Please design the outer side of the left main beam of a 5 t rail cart. Heights are above the rail top; lengths run from the cart's middle.

- The deck's underside is at 490. The end plates' inner faces stand at 1,770 each way, and their lower edge here is at 210.
- Wheels sit inside the beam at 1,140 each way, axles at 125. Each has a grease nipple on its axle line, whose tip reaches 6.5 mm past this part's inner face. A grease gun must get to it from outside, through a 64 mm capped opening centred at 135.
- Nothing may hang below 40.
- At the track's end, a stop reaches in under the beam. It is 20 high at 1,580 and rises to 176 at 1,770.
- Bending: 10 kN m at mid-length.

It works indoors, in dust. We build 60 a year.

This part is a beam, a wheel guard and a grease access in one, so I make it a single flat plate: 10 mm S235, laser-cut and welded into the beam. At 60 a year no tool is needed, and the outline costs only cutting time.

It runs the full 3,540 between the end plates and from 490 down to 50, which makes it 440 deep. At 10 kN m the stress is 10,000,000 / (10 × 440² / 6) = 31 MPa. The depth comes from covering the wheels, not from strength.

Both ends sweep up at 36 degrees to 222, above the end plate's lower edge. At the inner face of the end plate that leaves 46 mm over the track stop. A radius of 350 eases the knee.

Two 80 mm holes sit at 1,140 and 135 high. They are 16 larger than the capped opening, so small welding errors don't cover it. The nipple's axis lies 10 below the hole's centre and 30 from its lower edge, so the capped opening, 22 away, limits the gun and not this plate.

The part in FreeCAD (millimetres):

```python
"""Outer web."""

import math
import FreeCAD as App
import Part
from FreeCAD import Vector

Z = Vector(0, 0, 1)
PLATE = 10
DECK_TOP = 500
DECK_UNDER = DECK_TOP - PLATE
END_Y = 1780  # outer face of an end plate
BEAM_LOW = 50
BEAM_END = END_Y - PLATE
NOSE_LOW, NOSE_ANGLE, NOSE_R = 222, 36, 350
CAP_Z = 135
WEB_HOLE = 80
AXLE_Y = 1140


def mirrored(half):
    """A whole outline from its right half, which is given from the bottom up."""
    return [*half, *((-x, y) for x, y in reversed(half))]


def web_outline():
    knee = BEAM_END - (NOSE_LOW - BEAM_LOW) / math.tan(math.radians(NOSE_ANGLE))
    corners = mirrored([(knee, BEAM_LOW), (BEAM_END, NOSE_LOW), (BEAM_END, DECK_UNDER)])
    points = [Vector(x, y, 0) for x, y in corners]
    return Part.Face(Part.makePolygon(points + points[:1]))


web = web_outline().extrude(Z * PLATE)
# the upright edges at the two knees
knees = [
    e for e in web.Edges
    if abs(e.CenterOfMass.z - PLATE / 2) < 0.01 and abs(e.CenterOfMass.y - BEAM_LOW) < 0.01
]
web = web.makeFillet(NOSE_R, knees)
for x in (-AXLE_Y, AXLE_Y):
    web = web.cut(Part.makeCylinder(WEB_HOLE / 2, PLATE, Vector(x, CAP_Z, 0)))

result = web
Part.show(result)
```
